The white wrist of a robot arm gets a grey trim line round its barrel, for looks only. The barrel is slightly conical: its radius is 45.84 mm at 8 mm from the arm's centre plane and 45.66 mm at 17 mm, and it keeps that slope from 0 to 28 mm. Beyond that it closes in a dome, so the trim can come on from that end.

About 250° of the barrel is free; over the rest it runs into the next tube. The trim should stay between 5 and 25 mm from the centre plane and stand no more than 4 mm proud. It carries no load but gets bumped by hire crews, indoors. The paint is finished before it goes on, and 100 a year are wanted.

Since the trim carries nothing, it only has to fit the cone and stay on. It is an open ring in grey PETG, 9 mm wide and 2.2 mm thick, glued to the paint. Screws would mean holes in a painted barrel.

The inner face has the barrel's own slope, so the glue film is even over the full width. The ring covers 205° of the free 250°, and stops short of the next tube at both ends. That is more than half a turn, so its ends stand 89.5 mm apart on a barrel 91.7 mm across, and it hooks round the barrel as well as being glued. It doesn't have to be sprung open, because it slides on over the dome, where the barrel is smaller.

It prints standing on its edge, filled solid. The footprint is only 2.2 mm wide, so a brim holds it to the bed.

The model, in FreeCAD:

```python
"""Wrist band."""

import FreeCAD as App
import Part
from FreeCAD import Vector

WRIST_BARREL = dict(r=46, draft=0.02)
BAND = dict(z=(8, 17), angles=(90, 295), t=2.2)

low, high = (WRIST_BARREL["r"] - WRIST_BARREL["draft"] * z for z in BAND["z"])
height = BAND["z"][1] - BAND["z"][0]
base = Vector(0, 0, BAND["z"][0])
axis = Vector(0, 0, 1)

outer = Part.makeCone(low + BAND["t"], high + BAND["t"], height, base, axis,
                      BAND["angles"][1] - BAND["angles"][0])
outer = outer.rotated(Vector(0, 0, 0), axis, BAND["angles"][0])
inner = Part.makeCone(low, high, height, base, axis)
band = outer.cut(inner)

result = band
Part.show(result)
```
